Shocks in transport must not reach a wound nickel-iron ring whose magnetic quality suffers under stress. The ring weighs 380 g and measures 131 mm inside, 145 mm outside. It lies in a closed plastic channel, concentric with it, with a gap of 1.4 mm between each of its flat ends and the channel. One part fills each gap and keeps the ring from rattling, pressing evenly and lightly. The channel's flat floor is about 7.6 mm wide. After assembly the channel is heated to 100 °C for the cure of the surrounding resin and can never be opened again. Two go into each transformer, 12,000 a year.

A light, even push over the ring's whole end face suits a soft foam better than a few hard points. Silicone foam keeps its spring through the 100 °C cure, and unlike grease it cannot creep out of the gap.

The pad is 2 mm thick when free. Closing the channel squeezes it by 0.6 mm, or 30%, so it still presses if the gap comes out slightly large.

It has the outline of the ring itself, 131 by 145 mm. That spreads the load over the full 7 mm width and stays clear of the corners of the channel's floor. A flat ring of constant width is cut from sheet on a steel-rule die.

The part in FreeCAD (millimetres):

```python
"""Damping pad."""

import FreeCAD as App
import Part
from FreeCAD import Vector

CORE_D = 138
CORE_W = 7
PAD_T = 2
t = PAD_T

outer = Part.makeCylinder((CORE_D + CORE_W) / 2, t)
inner = Part.makeCylinder((CORE_D - CORE_W) / 2, t)

result = outer.cut(inner)
Part.show(result)
```
